This arm is the upper half of hand tweezers that lift silicon wafers by the rim; we need 6,000 a year.

Datum: x forward, z outward, grip's inner face on z = 0.

- Tail: joined by one spot weld, 4 mm across, to the lower arm's flat tail, 8.5 mm wide, round end at x = −16. That plane passes through the origin and rises 3.7° outward toward the tail.
- From x = −8 to 8 the lower arm curves away at R240; yours mirrors it and rolls on it.
- Wafer front, in a carrying pinch: plane through x = 106.4, z = −6.1, running 2.1° inward toward the front. Rim at x = 106.2; touch nothing beyond x = 110.2.
- Paddle below: 19 mm wide. Its 0.5 mm high shoulder ends at x = 106.3 when shut empty.

Gloved fingers press at x = 42. Up to 3 N must swing the jaw 4.4 mm inward, elastically; a careless 30 N puts 9 N on the wafer. The jaw meets water, solvents and 300 °C.

The arm has to be soft near the tail and stiff under the fingers, so its thickness changes along its length. It is 316L, blanked at 1.9 mm for the grip and coined to 0.65 mm at tail and leaf. The leaf then closes with about 2 N. Rolling flat on the R240 curve stresses it to 193,000 × 0.325 / 240 = 260 MPa, more than annealed 316L bears, so the hardening from coining is needed.

Forty cross grooves, 0.2 mm deep, give gloves a hold. Ahead of the neck the head is cranked 0.8 mm inward; an 88° wall then drops 5.8 mm to the lip. Bends have an inside radius of one thickness, 1.1 mm.

The lip is ground to 0.6 mm on the wafer's plane and ends at x = 109.8, inside the limit. At 18 mm wide it stays within the paddle. Its heel is rounded to 1 mm and its tip to 0.3 mm, so no sharp edge bears when the pinch is harder or lighter. Its back clears the shoulder by about 0.3 mm.

The part in CadQuery (millimetres):

```python
"""Upper arm."""

from math import radians, sqrt, tan
import cadquery as cq

LAP = 16  # the tail, behind the middle of the R240 curve at x = 0
SPREAD = 3.7  # each arm's set from the weld plane, trued by hand after welding
SPREAD_R = 240  # the leaves roll onto each other here, which caps their stress in a hard pinch
STRIP = 1.9  # grip
JAW = 1.1  # the neck and the flare taper down to it
LEAF = 0.65  # tail and spring leaf, coined to spring hardness
LEAF_END, GRIP_START, GRIP_END, TAPER_END = 9, 20, 70, 102
BEND_R, RAMP_R = JAW, 20
TAIL_W = 8.5
WAIST_AT, WAIST_W = 20, 6.6
GRIP_AT, GRIP_W = 42, 8
NECK_AT, NECK_W = 78, 4.2
FLARE_AT, FLARE_W = 94, 8.2
LIP_W, FLARE_SLOPE = 18, 0.5
WIDTHS = [(TAIL_W / 2 - LAP, TAIL_W), (WAIST_AT, WAIST_W), (GRIP_AT, GRIP_W),
          (NECK_AT, NECK_W), (FLARE_AT, FLARE_W)]
GROOVES, GROOVE_PITCH, GROOVE_DEPTH, GROOVE_R = 40, 1.05, 0.2, 0.5
UPPER_CRANK = 0.8
TOE = 2.1  # each jaw is toed in, to lie flat on the wafer once a carrying pinch of 11 N bows the arms
WALL_AT, WALL_ANGLE, WALL_DROP = 106.2, 88, 5.8
LIP_END, LIP = 109.8, 0.6
LIP_HEEL_R, LIP_TIP_R = 1, 0.3  # these bear on the wafer in a harder or a lighter pinch
CORNER_R = 2.5
PATCH_AT = 108.5


def slope(angle):
    return tan(radians(angle))


WALL_FOOT = WALL_AT + WALL_DROP / slope(WALL_ANGLE)
RUN_OUT = 16  # sections run on past the outline at both ends
TAIL_X, TIP_X = -LAP - RUN_OUT, LIP_END + RUN_OUT
TAIL_Z = -TAIL_X * slope(SPREAD)


def corners(*points):
    first, *rest = [cq.selectors.NearestToPointSelector((x, y, 0)) for x, y in points]
    return sum(rest, first)


def head_z(x):
    """Height of the cranked head's inner face."""
    return -UPPER_CRANK * (x - NECK_AT) / (WALL_AT - NECK_AT)


def bent_section():
    """An arm from the side, with the two bends of its jaw."""
    neck = (NECK_AT, STRIP - (STRIP - JAW) * (NECK_AT - GRIP_END) / (TAPER_END - GRIP_END))
    head = (TAPER_END, JAW + head_z(TAPER_END))
    jaw = -WALL_DROP - UPPER_CRANK
    tip = jaw - (TIP_X - WALL_FOOT) * slope(TOE)
    mitre = JAW * slope(WALL_ANGLE / 2)
    knee, outer_knee = (WALL_AT, -UPPER_CRANK), (WALL_AT + mitre, JAW + head_z(WALL_AT + mitre))
    foot, outer_foot = (WALL_FOOT, jaw), (WALL_FOOT + mitre, jaw + JAW - mitre * slope(TOE))
    points = [(TAIL_X, TAIL_Z), (0, 0), (NECK_AT, 0), knee, foot, (TIP_X, tip), (TIP_X, tip + JAW),
              outer_foot, outer_knee, head, neck, (GRIP_END, STRIP), (GRIP_START, STRIP),
              (LEAF_END, LEAF), (0, LEAF), (TAIL_X, TAIL_Z + LEAF)]
    return (
        cq.Sketch()
        .polygon([*points, points[0]])
        .vertices(corners((0, 0), (0, LEAF))).fillet(SPREAD_R).reset()
        .vertices(corners((LEAF_END, LEAF), (GRIP_END, STRIP), (NECK_AT, 0), neck, head)).fillet(RAMP_R).reset()
        .vertices(corners(knee, outer_foot)).fillet(BEND_R).reset()
        .vertices(corners(foot, outer_knee)).fillet(BEND_R + JAW).reset()
    )


def rounded_flare(points, half):
    """The flare's edge, and the arc that rounds its corner with the straight side at half."""
    flare = cq.Edge.makeSpline(
        [cq.Vector(x, y, 0) for x, y in points],
        [cq.Vector(1, 0, 0), cq.Vector(1, FLARE_SLOPE, 0)],
    )
    # The arc starts where its centre is CORNER_R from both edges
    low, high = 0.0, 1.0
    while high - low > 1e-9:
        middle = (low + high) / 2
        if flare.positionAt(middle).y - CORNER_R * flare.tangentAt(middle).x < half - CORNER_R:
            low = middle
        else:
            high = middle
    start, direction = flare.positionAt(low), flare.tangentAt(low)
    end = cq.Vector(start.x + CORNER_R * direction.y, half, 0)
    return flare.trim(flare.paramAt(0.0), flare.paramAt(low)), cq.Edge.makeTangentArc(start, direction, end)


def half_outline():
    """Half an arm from above: round tail, waist, grip, neck and flare, then the square lip."""
    side = [(x, width / 2) for x, width in WIDTHS]
    head, end = (WALL_AT, LIP_W / 2), (LIP_END, LIP_W / 2)
    tail_r = TAIL_W / 2
    flare, corner = rounded_flare([*side[3:], head], LIP_W / 2)
    return (
        cq.Sketch()
        .arc((-LAP, 0), (tail_r - LAP - tail_r / sqrt(2), tail_r / sqrt(2)), side[0])
        .spline(side[:4], [(1, 0)] * 4, False)
        .edge(flare)
        .edge(corner)
        .segment((corner.endPoint().x, LIP_W / 2), end)
        .segment(end, (LIP_END, 0))
        .segment((LIP_END, 0), (-LAP, 0))
        .assemble()
    )


plan = (
    cq.Workplane("XY", origin=(0, 0, -2 * WALL_DROP))
    .placeSketch(half_outline())
    .extrude(4 * WALL_DROP)
    .mirror("XZ", union=True)
)
grooves = (
    cq.Workplane("XZ", origin=(GRIP_AT, LIP_W, STRIP - GROOVE_DEPTH + GROOVE_R))
    .rarray(GROOVE_PITCH, 1, GROOVES, 1)
    .circle(GROOVE_R)
    .extrude(2 * LIP_W)
)
arm = (
    cq.Workplane("XZ", origin=(0, LIP_W, 0))
    .placeSketch(bent_section())
    .extrude(2 * LIP_W)
    .cut(grooves)
    .intersect(plan)
)

# Ground face of the lip, rounded at its heel and tip
patch_z = JAW - LIP - WALL_DROP - UPPER_CRANK - (PATCH_AT - WALL_FOOT) * slope(TOE)
ground = cq.Plane(origin=(PATCH_AT, 0, patch_z), xDir=(1, 0, -slope(TOE)), normal=(slope(TOE), 0, 1))
arm = arm.cut(cq.Workplane(ground).rect(2 * LIP_W, 2 * LIP_W).extrude(-WALL_DROP))
arm = arm.faces("<Z").edges("|Y").edges("<X").fillet(LIP_HEEL_R)
arm = arm.faces("<Z").edges("|Y").edges(">X").fillet(LIP_TIP_R)

result = arm
```
